A small air piston, 42 g with its spindle, comes home at up to 200 mm/s and is then held there by a 6 N spring. We need something soft between its flat rear face and the floor of the 17.5 mm cylinder, with 0.5 mm between them at rest. A fixed tube, 2.5 mm across, stands up from the floor on the axis. Air enters through two 1 mm holes in the wall right beside the floor, and must get under the resting piston to start it. The part must not wander when the piston leaves. The air is dry, with traces of PFPE grease; 300 pieces a year.

The blow is slight: half of 0.042 × 0.2² is under 1 mJ. A flat piece of 0.5 mm NBR sheet takes it, and a laser cuts that without a die.

Air is the harder part, since a full disc would cover the piston's face and leave little area to start it. I cut four bites of 7 mm into the rim, centred on a 15 mm circle. They reach to 4 mm from the axis and leave four arms, 3.6 mm wide at the narrowest, to carry the piston evenly. The outside is 16 mm, so a channel of 0.75 runs all round. Air from the holes reaches every bite, and the bumper can be fitted at any angle.

Its bore is 2.3 on the 2.5 tube. That grip keeps it on the floor without glue.

The model, in build123d:

```python
"""Rear bumper. The bites in its rim let air under the piston that rests on it."""

from build123d import *

TUBE_D = 2.5
BUMPER_T, BITES, BITE_D, BITE_CIRCLE = 0.5, 4, 7, 15
REAR_BUMPER = (16, TUBE_D - 0.2)

with BuildPart() as part:
    with BuildSketch():
        Circle(REAR_BUMPER[0] / 2)
        Circle(REAR_BUMPER[1] / 2, mode=Mode.SUBTRACT)
        with PolarLocations(BITE_CIRCLE / 2, BITES):
            Circle(BITE_D / 2, mode=Mode.SUBTRACT)
    extrude(amount=BUMPER_T)

result = part.part
```
